We need the horizontal members, top and bottom, of a hinged guard door 680 mm wide and 1,910 mm high. The uprights are 40 mm square in outline, so 600 mm remain between them. An M8 screw comes through each upright into the end of the member, on its centre line, and reaches 22 mm into it. The pane needs a slot 8 mm wide and 10 mm deep along the edge that faces it, in the middle of the door's thickness.

A steel plate for the door switch's magnet sits on the inner face of the top member, on two M5 screws 60 mm apart. Their middle is 140 mm from the door's free edge. The magnet holds with 500 N. One piece for top and bottom would save us a part number; with two a door, that is 80 a year. Factory hall, painted dark.

The slot for the pane runs the whole length, so an extruded profile is the natural start. I use a 40 × 40 mm section in 6063-T6, flush with the uprights, with the 8 by 10 mm slot in one side, four hollow chambers and a cross of solid metal between them.

That cross takes the screws. At its centre runs a 6.8 mm port, tapped M8 to 30 mm at each end for the corner screws. Its 12 mm web gives the M5 threads 13 mm of depth, where a 4 mm wall alone would give less than one diameter.

The magnet's 500 N acts 100 mm from one end of the 600 mm length: 500 × 100 × 500 / 600 = 42 Nm, or about 5 MPa.

The same piece turns round to be top or bottom; at the bottom its M5 threads stay empty. The M5 pair is repeated at the other end, so the piece also suits a door hinged on the other side. It is sawn to 600 mm, drilled in a jig and powder-coated with the threads masked.

The model, in CadQuery:

```python
"""Side door rail, drawn upright about its own middle: its length runs along Z, the pane's slot faces +X and the door's inner face is +Y."""

import cadquery as cq


def both(size, middle=0):
    return middle - size, middle + size


# guard profile
side, slot, groove, wall, core, web, port = 40, 8, 10, 4, 16, 12, 6.8

# door
side_width = 680
lock, lock_screws = 140, both(30)  # heights from a leaf's middle

length = side_width - 2 * side
a, s, floor = side / 2, slot / 2, side / 2 - groove
inner = a - wall

# Outline of the guard profile: a glazing slot toward +X
half = [(floor, s), (a, s), (a, a - 1), (a - 1, a), (1 - a, a), (-a, a - 1)]
rim = [*half, *((u, -v) for u, v in reversed(half))]

# The voids leave a cross web for tapping and a port for M8
bar = (
    cq.Workplane("XY")
    .workplane(offset=-length / 2)
    .polyline(rim)
    .close()
    .rarray(inner + web / 2, inner + core / 2, 2, 2)
    .rect(inner - web / 2, inner - core / 2)
    .transformed(rotate=(0, 0, 15))
    .polygon(12, port)
    .extrude(length)
)

# Bolt holes in both ends
bar = bar.cut(
    cq.Workplane("XY")
    .workplane(offset=length / 2 - 30)
    .circle(8 / 2)
    .extrude(30)
)
bar = bar.cut(
    cq.Workplane("XY")
    .workplane(offset=-length / 2)
    .circle(8 / 2)
    .extrude(30)
)

# Lock screws in the inner face
screws = [(0, z + dz) for z in both(side_width / 2 - lock) for dz in lock_screws]
bar = bar.cut(
    cq.Workplane("XZ", origin=(0, a, 0))
    .pushPoints(screws)
    .circle(5 / 2)
    .extrude(13)
)

result = bar
```
